We need the intermediate shaft of a two-stage hand-driven gearbox. Zero is the flange face of its inner bush; distances run outward.

- Inner bush: 20 mm bore, from 0 back to −11.5. A sliding block passes at −12.
- Outer bush: 20 mm bore, flange face at 44, ending at 55.5; its blind hole ends at 56.5.
- Driven wheel, to be turned at 13:27: module 2.5, 27 teeth, 20°, profile shift −0.5, face from 1 to 24.5, axis 50 mm away.
- Driving side: a 27-tooth wheel on this shaft, bore 28 mm, 18.3 mm long, its outer end at 43.8, with a key 8 × 7 × 14.

A jam puts 164 N m through the shaft. It runs in grease, slowly and in both directions. Make 1,500 a year.

At 13:27 the shaft needs a 13-tooth pinion. A profile shift of +0.5 balances the wheel's −0.5 and keeps the 50 mm centres. The root is then only 28.75 mm in diameter, so the pinion is cut in one piece with the shaft, from 16MnCr5, hobbed and case-hardened.

The 28 mm wheel seat lies just below the tooth roots, so the hob runs out over it, and the pinion's end forms the wheel's shoulder.

The key alone would see 164 N m / 14 mm = 11.7 kN on 14 × 3 mm, or 280 MPa, close to yield for a C45 key. The seat is therefore ground 0.03 mm oversize for a press fit.

Journals are 19.95 mm. The pinion and the wheel seat each stop 0.2 mm from a bush flange, and the shaft's inner end lies 1 mm clear of the sliding block, or 0.8 mm when the shaft has floated inward against the flange.

The model, in FreeCAD:

```python
"""Layshaft. Its z runs outward; the brief's zero, the flange face of the inner bush, is at z = 106."""

from math import acos, cos, hypot, pi, radians, sin, tan
import FreeCAD as App
import Part
from FreeCAD import Vector

RUN = 0.05
PRESS = 0.03
END_PLAY = 0.2
EDGE = 0.5
DRIVE_SEAT_D = 28
KEYS = {28: (8, 7, 4, 3.3), 25: (8, 7, 4, 3.3), 22: (6, 6, 3.5, 2.8), 12: (4, 4, 2.5, 1.8)}  # DIN 6885 by seat: width, height, depths in shaft and hub
LAY_KEY_L = 14
SIDE_X = 94
PRESSURE_ANGLE, BACKLASH = 20, 0.05
DRIVE_PINION = (2.5, 13, 0.5, BACKLASH)
BACK_T = 10.5
BOX_X = SIDE_X + BACK_T
PAD_Z = 47
LAY_BUSH = (20, 23, 30, 10)
BUSH_LIP = 1.5
OUTPUT_END = 130.5
LAY_SEAT_X = OUTPUT_END + 1
LAY_START, THRUST_X = BOX_X + BUSH_LIP + END_PLAY, BOX_X + PAD_Z - BUSH_LIP - END_PLAY
LAY_ENDS = (SIDE_X + 1, BOX_X + PAD_Z + LAY_BUSH[3] - 0.5)


def keyseat(seat_d, length, end):
    """The slot in a shaft; its round ends lie beyond the key, which so bears on its whole length."""
    width, height, sunk, _ = KEYS[seat_d]
    x, r, start = seat_d / 2 - sunk, width / 2, end - length
    outline = Part.Wire([
        Part.LineSegment(Vector(x, -r, start), Vector(x, -r, end)).toShape(),
        Part.Arc(Vector(x, -r, end), Vector(x, 0, end + r), Vector(x, r, end)).toShape(),
        Part.LineSegment(Vector(x, r, end), Vector(x, r, start)).toShape(),
        Part.Arc(Vector(x, r, start), Vector(x, 0, start - r), Vector(x, -r, start)).toShape(),
    ])
    return Part.Face(outline).extrude(Vector(height, 0, 0))


def polar(r, angle):
    return Vector(r * cos(angle), r * sin(angle), 0)


def gear_outline(module, teeth, shift, thinning):
    """Hobbed involute teeth with round roots, one of them on +X."""
    alpha, pitch_r = radians(PRESSURE_ANGLE), module * teeth / 2
    base_r, tip_r, root_r = pitch_r * cos(alpha), pitch_r + module * (1 + shift), pitch_r - module * (1.25 - shift)
    form_r = hypot(base_r, pitch_r * sin(alpha) - module * (1 - shift) / sin(alpha))
    half_tooth = (pi / 2 + 2 * shift * tan(alpha) - thinning) / teeth + tan(alpha) - alpha
    half_root = (pi / 4 - 1.25 * tan(alpha)) / teeth

    def flank(r):
        pressure = acos(base_r / r)
        return polar(r, half_tooth - tan(pressure) + pressure)

    involute = Part.BSplineCurve()
    involute.interpolate([flank(form_r + (tip_r - form_r) * part) for part in (0, 0.1, 0.3, 0.6, 1)])
    foot_angle = pi / teeth - half_root
    foot = polar(root_r, foot_angle)
    side = Part.BSplineCurve()
    side.interpolate(
        [foot, flank(form_r)],
        InitialTangent=polar(1, foot_angle - pi / 2),
        FinalTangent=involute.toShape().tangentAt(involute.FirstParameter),
    )
    # Each flank and its root curve become one smooth edge
    side.join(involute)
    side = side.toShape()
    tip = flank(tip_r)
    tooth = [
        side.mirror(Vector(0, 0, 0), Vector(0, 1, 0)),
        Part.Arc(Vector(tip.x, -tip.y, 0), Vector(tip_r, 0, 0), tip).toShape(),
        side,
        Part.Arc(foot, polar(root_r, pi / teeth), polar(root_r, pi / teeth + half_root)).toShape(),
    ]
    outline = Part.Wire(
        [e.rotated(Vector(0, 0, 0), Vector(0, 0, 1), 360 * k / teeth) for k in range(teeth) for e in tooth]
    )
    return Part.Face(outline)


journal_r = (LAY_BUSH[0] - RUN) / 2
seat_r = (DRIVE_SEAT_D + PRESS) / 2
start, end = LAY_ENDS

pinion = gear_outline(*DRIVE_PINION).extrude(Vector(0, 0, LAY_SEAT_X - LAY_START))
pinion.translate(Vector(0, 0, LAY_START))

# Outside corners are chamfered; the seat begins inside the pinion
profile = Part.makePolygon([
    Vector(0, r, z)
    for r, z in [
        (0, start),
        (journal_r - EDGE, start),
        (journal_r, start + EDGE),
        (journal_r, LAY_SEAT_X - 2),
        (seat_r, LAY_SEAT_X - 2),
        (seat_r, THRUST_X - EDGE),
        (seat_r - EDGE, THRUST_X),
        (journal_r, THRUST_X),
        (journal_r, end - EDGE),
        (journal_r - EDGE, end),
        (0, end),
        (0, start),
    ]
])
shaft = Part.Face(profile).revolve(Vector(0, 0, 0), Vector(0, 0, 1), 360)
shaft = shaft.fuse(pinion).cut(keyseat(DRIVE_SEAT_D, LAY_KEY_L, THRUST_X))

result = shaft
Part.show(result)
```
